Please design the sheet for the stator core of a gimbal motor. Twenty-three make a stack 8 mm high, so we need 69,000 a year.

Everything is measured from the motor's axis. The stack is bonded on an aluminium hub of 36.52 mm with flats at y = ±16.85, which must also fix its angle. Outside runs a rotor of 22 magnets on an inner radius of 26.5 mm; the air gap is to be 0.5 mm. The core carries 24 coils of 61 turns, in wire 0.25 mm over its enamel, on 0.15 mm of insulation. A 2.4 mm wide pin header stands on one end, at y = -18.4. Cover screws end 1.85 mm above the stack, 21.5 mm out at 90, 210 and 330 degrees, where the winding should be lowest.

Torque peaks at 0.45 N m, and the field alternates at up to 100 Hz.

At 69,000 a year a progressive die is worth having, and one outline serves every sheet. Silicon steel of 0.35 mm keeps eddy losses low at 100 Hz.

The outside is 52 mm, which leaves the 0.5 mm gap. The teeth are 2.7 mm wide. At the coils' inner end the tooth pitch is about 5.3 mm, so two coil sides of 0.9 mm with their insulation still leave about 0.5 mm between them. Each tooth's flux splits two ways in the yoke, which therefore needs half a tooth, 1.35 mm; it has 1.5 mm. Slot mouths of 1.6 mm let the wire in, while the wide tooth tips collect the magnets' flux.

The bore is 36.6 mm with flats at 16.9 mm. They fix the angle and widen the yoke there to 2.9 mm, enough for the header. The first tooth is half a pitch off the y axis, which puts a slot under each cover screw.

CAD program (FreeCAD, mm):

```python
"""Lamination."""

import math
import FreeCAD as App
import Part
from FreeCAD import Vector

STATOR_D, TEETH = 52, 24
SHEET = 0.35
CORE_BORE, YOKE_D = 36.6, 39.6  # the yoke lies straight on the base's hub, which takes its heat
CORE_FLAT = 16.9  # two flats clock the core, and carry the pin header and the star point
TOOTH_W, SHOE_AT, SLOT_MOUTH, SLOT_R = 2.7, 25.1, 1.6, 0.2
FIRST_TOOTH = -90 + 180 / TEETH  # the winding starts at the pins; a slot, not a tooth, lies under each cover screw


def polar(radius, angle):
    return radius * math.cos(math.radians(angle)), radius * math.sin(math.radians(angle))


def flatted_circle(d, flat):
    """A circle with two flats, at y = -flat and y = flat."""
    r = d / 2
    x = math.sqrt(r**2 - flat**2)
    a, b = Vector(x, -flat, 0), Vector(x, flat, 0)
    c, e = Vector(-x, flat, 0), Vector(-x, -flat, 0)
    outline = [
        Part.Arc(a, Vector(r, 0, 0), b),
        Part.LineSegment(b, c),
        Part.Arc(c, Vector(-r, 0, 0), e),
        Part.LineSegment(e, a),
    ]
    return Part.Face(Part.Wire([g.toShape() for g in outline]))


def slot_corners():
    """One slot about +x, from its floor out through its mouth."""
    half = 180 / TEETH

    def on_tooth(along, across):
        (x, y), (u, v) = polar(along, half), polar(across, half - 90)
        return x + u, y + v

    root, neck = on_tooth(YOKE_D / 2, TOOTH_W / 2), on_tooth(SHOE_AT, TOOTH_W / 2)
    lip = (neck[0] + (neck[1] - SLOT_MOUTH / 2) * math.tan(math.radians(half)), SLOT_MOUTH / 2)
    side = [root, neck, lip, (STATOR_D / 2 + 1, SLOT_MOUTH / 2)]
    return [(x, -y) for x, y in side] + side[::-1]


def slot_solid():
    points = [Vector(x, y, 0) for x, y in slot_corners()]
    slot = Part.Face(Part.makePolygon(points + points[:1])).extrude(Vector(0, 0, SHEET))
    upright = [e for e in slot.Edges if abs(e.CenterOfMass.z - SHEET / 2) < 1e-6]
    return slot.makeFillet(SLOT_R, upright)


def tooth_ring():
    """Yoke and teeth."""
    slot = slot_solid()
    first_slot = FIRST_TOOTH + 180 / TEETH
    slots = [
        slot.rotated(Vector(0, 0, 0), Vector(0, 0, 1), first_slot + i * 360 / TEETH)
        for i in range(TEETH)
    ]
    return Part.makeCylinder(STATOR_D / 2, SHEET).cut(slots)


teeth, bore = tooth_ring(), flatted_circle(CORE_BORE, CORE_FLAT)
lamination = teeth.cut(bore.extrude(Vector(0, 0, SHEET)))

result = lamination
Part.show(result)
```
